- Links a servo's output gear to the angle sensor below it, on one axis.
- Datum: top of the sensor's rotor, z = 0.
- Rotor: D-shaped hole, 3.2 mm with its flat 0.9 mm off axis, from z -3.75 to 0.
- Output gear: the same D as a blind socket, z 8.1 to 11.7, flat on the same side.
- Between them the part passes through a fixed hole, 3.35 mm at its narrow end, z 0.3 to 7.9, and must not drag in it.
- Turns 90° each way and carries only the sensor's friction.
- Any looseness becomes steering error, so there should be no free play when new.
- The gear is lifted off for service and must go back by hand. 20,000 a year.

Play matters here far more than strength. A D-shaft needs some clearance to go in, and 0.05 mm at the flat, acting 1.3 mm from the axis, already allows about 2° at each end.

So each D is 0.1 mm smaller than its hole and carries three small beads, two on the flat and one opposite. They stand 0.04 mm beyond the hole's surface and crush on assembly, which takes up the play. The beads stop short of the chamfered tip, so the part starts easily.

Acetal suits this: it slides well and gives at the beads. The shank is round, 3.1 mm, and runs clear in the fixed hole. Its lower shoulder rests on the rotor, and 0.2 mm remains below the gear. Both ends are alike, so it can't be fitted upside down. It is moulded lying, parted along its axis.

The part in OpenSCAD (millimetres):

```openscad
// Coupling. Drives the angle sensor, a potentiometer. Both ends have the same D, so it sets the rotor to the gear's angle whichever end is up. Here z = 0 is the lower tip, 3.6 below the top of the rotor.

$fn = 96;
eps = 0.01;

LEAD_IN = 0.3;
BRACE_FOOT = 19.6;
BEARING_W = 3;
LOWER_BEARING_Z = 24.2;
POT_H = 4.4;
KEY_D = 3.2;  // the D-hole of the rotor, and the same in the output gear
KEY_FLAT = 0.9;
KEY_L = 3.6;
KEY_PLAY = 0.1;
BEAD_D = 0.4;  // crushed beads take up the keys' play
BEAD_PITCH = 1.4;
BEAD_CRUSH = 0.04;
POT_GAP = 0.3;  // between the sensor's top and the fixed part above it
POT_Z = BRACE_FOOT - POT_GAP - POT_H;

COUPLING_Z = POT_Z + POT_H - KEY_L;
COUPLING_L = LOWER_BEARING_Z + BEARING_W + KEY_L - COUPLING_Z;

sunk = BEAD_D / 2 - BEAD_CRUSH;

module both_ends() {
    children();
    translate([0, 0, COUPLING_L]) mirror([0, 0, 1]) children();
}

// The round bar, with a lead-in at each tip.
module bar() {
    r = (KEY_D - KEY_PLAY) / 2;
    rotate_extrude()
        polygon([
            [0, 0], [r - LEAD_IN, 0], [r, LEAD_IN],
            [r, COUPLING_L - LEAD_IN], [r - LEAD_IN, COUPLING_L], [0, COUPLING_L]
        ]);
}

// What the flat of the D takes off the lower end, with its lead-in.
module flat_cut() {
    x = KEY_FLAT - KEY_PLAY / 2;
    rotate([90, 0, 0])
        linear_extrude(2 * KEY_D, center = true)
            polygon([
                [x - LEAD_IN - eps, -eps], [KEY_D, -eps], [KEY_D, KEY_L],
                [x, KEY_L], [x, LEAD_IN]
            ]);
}

module beads() {
    h = KEY_L - 2 * LEAD_IN;
    // two on the flat, rooted in the shoulder above it
    for (y = [BEAD_PITCH / 2, -BEAD_PITCH / 2])
        translate([KEY_FLAT - sunk, y, 2 * LEAD_IN])
            cylinder(d = BEAD_D, h = h + eps);
    // one on the round side
    translate([sunk - KEY_D / 2, 0, 2 * LEAD_IN])
        cylinder(d = BEAD_D, h = h);
}

module coupling() {
    difference() {
        bar();
        both_ends() flat_cut();
    }
    both_ends() beads();
}

coupling();
```
